- The link between a robot's roll and bend axes; 300 a year, in fume and spatter.
- Datum: where the axes cross. z runs forward along the roll axis, y along the bend axis; mm.
- Roll reducer output: z −199, Ø128, pilot Ø70 × 4, twelve M6 on a 114 circle from 0°, pin Ø6 at 15°.
- Bend reducer: flange Ø150 at y 45, spigot Ø100 × 6, twelve M5 on a 139 circle.
- Opposite: the fork's ground cartridge, Ø40 and reaching in to y −27, runs in a bearing 40 × 52 × 7 with a 5 wide seal outside it, ending at y −44.
- Drive shaft along z: bearing Ø47 × 12 from z −62; mitre gear Ø58.8 in front, fitted from the front. Its mate lies on y. Both run in grease that is pumped in through the bend reducer. The roll reducer is greased from this part.
- A fork swings ±125° round it, between y −47 and 47, passing 45 from the z axis.
- Load: 490 N at z 175; drive peaks 360 N·m.

Two crossing bores, a long neck and a need for low weight point to an aluminium sand casting. I use A356 with one core, then bore it along both axes.

The neck tapers to about 80 mm across, inside the fork's sweep. Where its wall is 9 mm, 360 N·m gives about 11 MPa (section modulus 32,000 mm³).

The room for the mitre gear is the tight spot. Its wall can be only 1.1 mm from the gear, closer than a cast surface can be trusted. So it is cored at 57 mm and bored to 61, in the set-up that also bores the bearing seat. The gear goes in through the open nose, which a 65 mm cap closes.

A flange of 142 mm takes the roll reducer's screws, with a skirt reaching back over its output. Only ten of the twelve M6 holes are used, because no driver reaches the two under the bend flange.

The support seat is 12 mm deep, for bearing and seal together. The grease nipple's port opens into the neck at z −192, behind the shaft's bearing, and feeds the roll reducer. The gear room has only an M6 vent, as its grease comes through the bend reducer.

CAD program (CadQuery, mm):

```python
"""Wrist housing."""

import math
import cadquery as cq

FOREARM_LENGTH = 814
WORLD = cq.Location()
DRAFT = 1.2
STOCK = 4
LEAD_IN = 0.5
SLOPE = math.tan(math.radians(DRAFT))
PITCH = {5: 0.8, 6: 1, 10: 1.5}
CLEAR = {6: 6.6}
DRILL_POINT, JIG_POINT = 140, 118
FACING = {
    "+Z": WORLD,
    "-Z": cq.Location((0, 0, 0), (1, 0, 0), 180),
    "+Y": cq.Location((0, 0, 0), (1, 0, 0), -90),
    "-Y": cq.Location((0, 0, 0), (1, 0, 0), 90),
    "+X": cq.Location((0, 0, 0), (0, 1, 0), 90),
    "-X": cq.Location((0, 0, 0), (0, 1, 0), -90),
}
CENTRE = [(0, 0)]


def polar(radius, angle):
    return radius * math.cos(math.radians(angle)), radius * math.sin(math.radians(angle))


def ring(d, count, start=0.0):
    return [polar(d / 2, start + 360 * k / count) for k in range(count)]


def spots(face, level, points=CENTRE):
    """Places on the face that looks along `face`; points are on the two other axes, in the order x, y, z."""
    k = "XYZ".index(face[1])
    return [cq.Location((*p[:k], level, *p[k:2])) * FACING[face] for p in points]


def spot(face, level, point=(0, 0)):
    return spots(face, level, [point])[0]


def outline(corners):
    """A sketch through corners (u, v) or (u, v, radius)."""
    points = [cq.Vector(c[0], c[1], 0) for c in corners]
    sketch = cq.Sketch().face(cq.Wire.makePolygon(points, close=True))
    for corner in corners:
        if len(corner) > 2:
            nearest = cq.selectors.NearestToPointSelector((corner[0], corner[1], 0))
            sketch = sketch.reset().vertices(nearest).fillet(corner[2])
    return sketch.reset()


def ridge(parting, low, high, reach=400):
    """A section across the parting whose two faces have draft both ways."""
    drop = reach * SLOPE
    return [(parting - reach, low + drop), (parting, low), (parting + reach, low + drop),
            (parting + reach, high - drop), (parting, high), (parting - reach, high - drop)]


def turn(profile, place=WORLD):
    """Revolves corners (radius, height) about the z axis of a place."""
    solid = cq.Workplane("XZ").placeSketch(outline(profile)).revolve(360, (0, 0, 0), (0, 1, 0))
    return cq.Workplane(obj=solid.val().moved(place))


def disc(d, start, end, bore=0):
    return [(bore / 2, start), (d / 2, start), (d / 2, end), (bore / 2, end)]


def holes(places, profile):
    """The same turned cutter at each place."""
    tool = turn(profile).val()
    return [tool.moved(place) for place in places]


def tip(core, deep, point=DRILL_POINT):
    """The end of a drill's point, below its full diameter."""
    return 0, -deep - core / 2 / math.tan(math.radians(point / 2))


def drilled(places, d, depth):
    deep = depth + 0.5
    return holes(places, [tip(d, deep), (d / 2, -deep), (d / 2, 0), (0, 0)])


def finished(places, d, depth, core, deep, point=DRILL_POINT):
    """A hole tapped or reamed to a depth, over a deeper pilot drilling."""
    return holes(places, [tip(core, deep, point), (core / 2, -deep), (core / 2, -depth), (d / 2, -depth), (d / 2, 0), (0, 0)])


def tapped(places, d, depth, through=False, pitch=0):
    pitch = pitch or PITCH[d]
    core = round((d - pitch) * 20) / 20
    return finished(places, d, depth + 2 * pitch * through, core, depth + (4 if through else 3) * pitch)


def reamed(places, d, depth):
    return finished(places, d, depth, d - 0.2, depth + 1)


def bored(place, d, depth, above=0):
    return holes([place], disc(d, -depth, above))


def seat(place, d, depth):
    """An H7 bore with a lead-in."""
    r = d / 2
    return holes([place], [(0, -depth), (r, -depth), (r, -LEAD_IN), (r + LEAD_IN, 0), (0, 0)])


def deep_seat(place, d, depth):
    """An H7 bore that no end mill reaches: drilled flat, then bored."""
    return bored(place, d, depth)


def mastering_hole(place):
    """One on each side of a joint: the two pins of the mastering gauge go in only when the axis is at zero"""
    # reamed to its floor in a jig
    return finished([place], 6, 7, 5.8, 7.1, JIG_POINT)


NECK_TURN = 15  # of the roll reducer's output; its two holes under the bend flange, which no driver reaches, stay empty
WRIST_REDUCER = dict(  # axes 4 and 5
    output=128, face=50, pilot=(70, 4), case_bolts=ring(139, 12, 15),
    output_bolts=ring(114, 12, 15 + NECK_TURN), dowel=6, dowels=[polar(57, NECK_TURN)])
BEARINGS = {6808: (40, 52, 7)}
GREASE_THREAD = 10
GREASE_PITCH = 1
VENT, GREASE_WAY = 6, 5


def vent_port(place, depth):
    """The gear room's vent: its plug is taken out while grease is pumped in through the bend reducer"""
    return tapped([place], VENT, depth, True)


def long_port(name, place, depth, thread=GREASE_THREAD):
    """A nipple's or a vent's thread, and the drilling from it to its room."""
    return {name: tapped([place], thread, 7.5, pitch=GREASE_PITCH), f"{name}_way": drilled([place], GREASE_WAY, depth)}


FOREARM_FACE = 565
NECK_BEARING = -62  # from the wrist's centre
NECK_SEAT = FOREARM_FACE + WRIST_REDUCER["face"] - FOREARM_LENGTH
NECK_FLANGE, NECK_GRIP, NECK_SKIRT, NOSE = 142, 14, 28, 40
BEND_SEAT, BEND_FLANGE, SUPPORT_FACE, SUPPORT_BOSS, NOSE_CAP = 45, 150, -44, 88, (65, 8)
SUPPORT_SEAL = (40, 52, 5)  # outside the support bearing, in its seat; the lip runs on the ground cartridge
MITRE_ROOM, MITRE_CORE, MITRE_FLOOR = 61, 57, -34  # the large mitre gear goes in and runs close to the wall, so its room is bored from a smaller core
BACK_FACE = (101, 6)  # the screws' seat, cut from behind with a disc cutter: inner diameter, height
NECK_BOLTS = [(x, y) for x, y in WRIST_REDUCER["output_bolts"] if not 10 < y < BEND_SEAT]
NECK_GREASE = cq.Location((0, 0, 0), (0, 0, 1), -45) * spot("+X", NECK_FLANGE / 2, (0, NECK_SEAT + 7))
NECK_VENT = spot("-X", -47, (-15, 0))
NECK_JIG_HOLES = dict(
    **long_port("grease_port", NECK_GREASE, 40),
    vent=vent_port(NECK_VENT, 22),
    roll_mastering=mastering_hole(spot("-X", -NECK_FLANGE / 2, (0, NECK_SEAT + 7))),
    bend_mastering=mastering_hole(spot("-X", -75, (BEND_SEAT - 7, 0))))
NECK_HOLES = dict(
    skirt=bored(spot("-Z", NECK_SEAT - NECK_SKIRT), WRIST_REDUCER["output"] + 3, NECK_SKIRT),
    pilot=seat(spot("-Z", NECK_SEAT), WRIST_REDUCER["pilot"][0], 6),
    flange_bolts=drilled(spots("-Z", NECK_SEAT, NECK_BOLTS), CLEAR[6], NECK_GRIP + 3),
    dowel_hole=reamed(spots("-Z", NECK_SEAT, WRIST_REDUCER["dowels"]), WRIST_REDUCER["dowel"], 9),
    cap_seat=bored(spot("+Z", NOSE), *NOSE_CAP),
    mitre_room=bored(spot("+Z", NOSE), MITRE_ROOM, NOSE - MITRE_FLOOR),
    bearing_seat=deep_seat(spot("+Z", NECK_BEARING + 20), 47, 20),
    reducer_seat=seat(spot("+Y", BEND_SEAT), 100, 7),
    reducer_threads=tapped(spots("+Y", BEND_SEAT, WRIST_REDUCER["case_bolts"]), 5, 22, True),
    support_seat=seat(spot("-Y", SUPPORT_FACE), SUPPORT_SEAL[1], SUPPORT_SEAL[2] + BEARINGS[6808][2]),
    cartridge_way=bored(spot("-Y", SUPPORT_FACE + SUPPORT_SEAL[2] + BEARINGS[6808][2]), 47, 7))


def wrist_housing_skin():
    """The casting's outside, with its machining stock."""
    flange = turn(disc(NECK_FLANGE, NECK_SEAT - 40, NECK_SEAT + 30)).intersect(
        cq.Workplane("XZ")
        .polyline(ridge(0, NECK_SEAT - NECK_SKIRT - STOCK, NECK_SEAT + NECK_GRIP + 3)).close()
        .extrude(100, both=True))
    neck = turn([
        (0, NECK_SEAT), (52, NECK_SEAT), (52, NECK_SEAT + NECK_GRIP), (45, NECK_SEAT + NECK_GRIP + 6, 8),
        (44, -140, 100), (40, -90, 100), (39, -20), (38.5, NOSE + 8), (0, NOSE + 8),
    ]).intersect(
        cq.Workplane("XZ").polyline(ridge(0, 2 * NECK_SEAT, NOSE + 3)).close().extrude(100, both=True))
    part = turn([
        (0, SUPPORT_FACE - 8), (SUPPORT_BOSS / 2, SUPPORT_FACE - 8), (48, 6, 20),
        (BEND_FLANGE / 2, 30, 4), (BEND_FLANGE / 2, BEND_SEAT + 8), (0, BEND_SEAT + 8),
    ], FACING["+Y"]).intersect(
        cq.Workplane("XY").polyline(ridge(0, SUPPORT_FACE - STOCK, BEND_SEAT + STOCK)).close().extrude(100, both=True))
    part = part.union(neck).union(flange)
    inset = 12 * math.tan(math.radians(3))
    for end in (-12, 12):  # pad for the zero mark of axis 4
        root = cq.Sketch().rect(9, 30).vertices().fillet(3).reset()
        top = cq.Sketch().rect(9 - 2 * inset, 30 - 2 * inset).vertices().fillet(3 - inset).reset()
        pad = (
            cq.Workplane("YZ", origin=(0, 71.5, NECK_SEAT - 5))
            .placeSketch(root, top.moved(cq.Location((0, 0, end))))
            .loft()
        )
        part = part.union(pad)
    return part


def wrist_housing_room():
    back = NECK_SEAT - NECK_SKIRT - 45
    neck = turn([
        (0, back - 2), (62, back), (62, NECK_SEAT - 3, 3), (32, NECK_SEAT - 3), (32, -180), (35, -165, 20),
        (31, -78, 8), (20, -70), (20, -52), (MITRE_CORE / 2, -43.5, 3), (MITRE_CORE / 2, NOSE + 40), (0, NOSE + 41),
    ])
    bend = turn([
        (0, SUPPORT_FACE - 41), (20, SUPPORT_FACE - 40), (20, 12), (32, 12, 3),
        (32, BEND_SEAT + 40), (0, BEND_SEAT + 41),
    ], FACING["+Y"])
    return neck.union(bend)


NOSE_FACE = bored(spot("+Z", NOSE), 68, 0, 38)

part = (
    wrist_housing_skin()
    .cut(wrist_housing_room())
    .cut(cq.Workplane("XY", origin=(0, 0, NECK_SEAT - NECK_SKIRT)).rect(400, 400).extrude(-50))
    .cut(turn(disc(160, BEND_SEAT, BEND_SEAT + 10), FACING["+Y"]))
    .cut(turn(disc(100, SUPPORT_FACE - 10, SUPPORT_FACE), FACING["+Y"]))
    .cut(turn(disc(160, NECK_SEAT + NECK_GRIP, NECK_SEAT + NECK_GRIP + BACK_FACE[1], BACK_FACE[0])))
)

tools = list(NOSE_FACE)
for cutters in (*NECK_HOLES.values(), *NECK_JIG_HOLES.values()):
    tools += cutters

result = cq.Workplane(obj=part.val().cut(*tools))
```
